- Job: carry the tall lower door of a refrigerator on a fixed pin, and give the door's stop something to meet.
- Datum: x from the cabinet's middle, y back from its front face, z from the floor.
- Pin: 8 mm, with a 12 mm collar that rests at z = 98.9; axis at x = 357, y = -55.
- Cabinet: underside of the base at z = 30.8, from y = 5 backwards; in front of that, the cabinet's lower edge over this part is at z = 32, which leaves room for a bend. M6 nuts wait above it at x = 332 and 356, y = 58. The cabinet's side is at x = 377.
- An M8 levelling foot screws into this part at x = 356, y = 22.
- At 120° a lug under the door meets a straight edge at x = 369, between y = -43 and -27. On its way it sweeps past the pin no closer than 16 mm.
- Load: 500 N down on the pin, also while the foot is clear of the floor.
- Mopped floors, damp air. 100,000 a year.

The pin sits 68 mm above the base and 113 mm in front of the bolts, so this is a Z-shaped bracket in bending. I stamp it from 6 mm S355, bend it twice with an inner radius of one thickness, and zinc-plate it.

- **Width:** 70 mm. The weakest section is the bolt row, with two 6.6 mm holes: 500 × 113 / (56.8 × 6² / 6) = 166 MPa. That average is under half the yield stress. The pin stands towards one edge, so the peak is higher and has to be tested.
- **Leaf:** it narrows towards the pin, where the bending moment falls, and ends in a 12 mm radius that stays inside the lug's sweep. Its right edge runs straight at x = 369 and is the stop.
- **Riser:** it stands just in front of the cabinet face, from y = -9.5 to -3.5.
- **Holes:** the pin's seat is drilled to 8.1 mm, and the pin is welded under its collar. The foot's hole is tapped M8, as 6 mm of steel gives it enough thread.

The model, in CadQuery:

```python
"""Lower hinge."""

import cadquery as cq

X = 377
D = 620
Z0 = 32
PAN_T = 1.2
PAN_Z = Z0 - PAN_T
FOOT_X = 356
FOOT_Y = 22
FOOT_BOLTS = ((332, 58), (356, 58))
LOWER_DOOR = (105, 1084, 62)
PIN_SEAT = 8.1
PIN_X = 357
PIN_Y = -55
COLLAR = 1.5
WASHER = 1.6
STOP_T = 3
LEAF_DROP = COLLAR + WASHER + STOP_T
NOSE = 12
LOWER_HINGE_T = 6
LOWER_HINGE_W = 70
RISER_Y = -9.5
LOWER_LEAF = LOWER_DOOR[0] - LEAF_DROP


def leaf(width):
    """A hinge leaf from above: full width at the cabinet, round about the pin."""
    right = PIN_X + NOSE
    return (
        cq.Workplane("XY")
        .moveTo(right, D)
        .lineTo(right - width, D)
        .lineTo(right - width, -19)
        .lineTo(PIN_X - NOSE, PIN_Y + 8)
        .lineTo(PIN_X - NOSE, PIN_Y)
        .threePointArc((PIN_X, PIN_Y - NOSE), (right, PIN_Y))
        .close()
        .extrude(LOWER_LEAF)
        .edges("|Z")
        .edges(cq.selectors.NearestToPointSelector((right - width, -19, LOWER_LEAF / 2)))
        .fillet(4)
        .edges("|Z")
        .edges(cq.selectors.NearestToPointSelector((PIN_X - NOSE, PIN_Y + 8, LOWER_LEAF / 2)))
        .fillet(10)
    )


t = LOWER_HINGE_T

# Bent sheet: leaf, riser and foot plate
sheet = (
    cq.Workplane("YZ")
    .moveTo(PIN_Y - 20, LOWER_LEAF - t)
    .lineTo(RISER_Y - t, LOWER_LEAF - t)
    .tangentArcPoint((t, -t))
    .lineTo(RISER_Y, PAN_Z + t)
    .tangentArcPoint((2 * t, -2 * t))
    .lineTo(72, PAN_Z - t)
    .lineTo(72, PAN_Z)
    .lineTo(RISER_Y + 2 * t, PAN_Z)
    .tangentArcPoint((-t, t))
    .lineTo(RISER_Y + t, LOWER_LEAF - 2 * t)
    .tangentArcPoint((-2 * t, 2 * t))
    .lineTo(PIN_Y - 20, LOWER_LEAF)
    .close()
    .extrude(X)
)

pin_seat = (
    cq.Workplane("XY", origin=(PIN_X, PIN_Y, LOWER_LEAF))
    .circle(PIN_SEAT / 2)
    .extrude(-t)
)

foot_plane = cq.Workplane("XY", origin=(0, 0, PAN_Z))
foot_hole = foot_plane.center(FOOT_X, FOOT_Y).circle(8 / 2).extrude(-t)  # M8 for the foot
bolt_holes = foot_plane.pushPoints(FOOT_BOLTS).circle(6.6 / 2).extrude(-t)

result = (
    sheet.intersect(leaf(LOWER_HINGE_W))
    .cut(pin_seat)
    .cut(foot_hole)
    .cut(bolt_holes)
)
```
